Needed: 8,000 finger knobs a year, to turn the lead screw of a blade clamp and carry its right end. Measure outward from the outer face of the clamp's right cheek.

- The cheek has a Ø9 bore, 6.3 mm long, in which this end of the screw must run.
- The screw's shank is Ø4.98, from -6.3 to +10.2 mm, with a flat 1 mm deep and 6 mm long centred at +5.9.
- A jaw travels to -6.2 mm and must not be touched.
- The knob stops the screw from moving inward. The fitter sets 0.2 mm of total end play by shifting the knob up to 0.6 mm either way.
- Fingers, often wet or oily, apply 0.5 N m.
- The stone comes within 16.8 mm of the axis.

One turned piece serves as handle, journal and end stop. Its 8.96 mm spigot runs in the 9 mm bore and ends 5.7 mm inside the cheek's outer face, short of the jaw. The shoulder behind it meets the cheek.

The grip is 15.7 mm across, so 0.5 N m takes about 32 N from each of two fingers. A diamond knurl gives hold when they are wet. The radius of 7.85 mm stays well clear of the stone.

The blind bore, 5 mm across and 16.9 mm deep, leaves 1 mm beyond the shank's end for adjustment. An M4 set screw bears on the flat, so torque doesn't rely on friction alone, and the knob can be fixed anywhere along that flat. A 5 mm long screw stays below the knurl.

Free-cutting brass turns and knurls well, runs against a cast cheek, and doesn't rust.

CAD program (FreeCAD, mm):

```python
"""Clamp knob.

It stands along z, which points outward. z = 0 is its shoulder, 0.1 mm outside the cheek's outer face.
CHEEK_IN, CHEEK_OUT, THREAD_END, SHANK_END, SPIGOT_X and KNOB_X are measured from the middle of the clamp."""

import FreeCAD as App
import Part
from FreeCAD import Vector
import math

PLAY, END_PLAY = 0.04, 0.2
CHEEK_IN = 33
CHEEK_OUT = 39.3
JOURNAL = 9  # wide enough to take the lead screw aslant
THREAD_END = CHEEK_IN
SHANK, SHANK_END = 5, 49.5
ADJUST = 0.6
SHANK_ROOM = 1
KNOB_D = 15.7
CLAMP_KNOB = (1.5, 12, 14.2)
CLAMP_SCREW = 5.8
KNURL_PITCH, KNURL_ROW, KNURL_DEEP, KNURL_LAND = 1, 0.85, 0.2, 0.2
KNOB_SET = 4
SPIGOT_X = THREAD_END + ADJUST
KNOB_X = CHEEK_OUT + END_PLAY / 2


def domed(foot, d, rim, apex):
    """A turned knob: its outline (r, z) from the axis up to the rim, and a dome."""
    rise = apex - rim
    radius = ((d / 2) ** 2 + rise**2) / (2 * rise)
    half = math.atan2(rise, d / 2)
    middle = Vector(radius * math.sin(half), 0, apex - radius * (1 - math.cos(half)))
    outline = [(0, apex), (0, foot[0][1]), *foot, (d / 2, rim)]
    points = [Vector(x, 0, z) for x, z in outline]
    dome = Part.Arc(points[-1], middle, points[0]).toShape()
    profile = Part.Wire(Part.makePolygon(points).Edges + [dome])
    return Part.Face(profile).revolve(Vector(0, 0, 0), Vector(0, 0, 1), 360)


def knurl(knob, d, low, rim):
    """A diamond knurl round a knob, between two heights: crests and roots alternate, round it and along it."""
    count, band = round(math.pi * d / KNURL_PITCH), rim - low - 2 * KNURL_LAND
    rows = round(band / KNURL_ROW)

    def corner(i, j):
        radius, angle = d / 2 - KNURL_DEEP * ((i + j) % 2), math.pi * i / count
        return Vector(radius * math.cos(angle), radius * math.sin(angle), band * j / rows)

    def facet(*corners):
        points = [corner(i, j) for i, j in corners]
        return Part.Face(Part.makePolygon(points + points[:1]))

    crests = [(i, j) for j in range(rows + 1) for i in range(j % 2, 2 * count, 2)]
    flanks = [facet((i, j), (i + a, j), (i, j + b)) for i, j in crests for a in (1, -1) for b in (1, -1) if 0 <= j + b <= rows]
    ends = [facet(*[(i, j) for i in range(2 * count)]) for j in (0, rows)]
    diamonds = Part.makeSolid(Part.makeShell(flanks + ends))
    foot = Vector(0, 0, low + KNURL_LAND)
    return knob.cut(Part.makeCylinder(d, band, foot)).fuse(diamonds.translated(foot))


plain = False

low, rim, apex = CLAMP_KNOB
r, end = (JOURNAL - PLAY) / 2, SPIGOT_X - KNOB_X
blank = domed([(r - 0.3, end), (r, end + 0.3), (r, 0), (KNOB_D / 2 - low, 0), (KNOB_D / 2, low)], KNOB_D, rim, apex)
shank = Part.makeCylinder(SHANK / 2, SHANK_END + SHANK_ROOM - SPIGOT_X, Vector(0, 0, end))
screw = Part.makeCylinder(KNOB_SET / 2, KNOB_D, Vector(0, 0, CLAMP_SCREW), Vector(1, 0, 0))
knob = (blank if plain else knurl(blank, KNOB_D, low, rim)).cut(shank).cut(screw)

result = knob
Part.show(result)
```
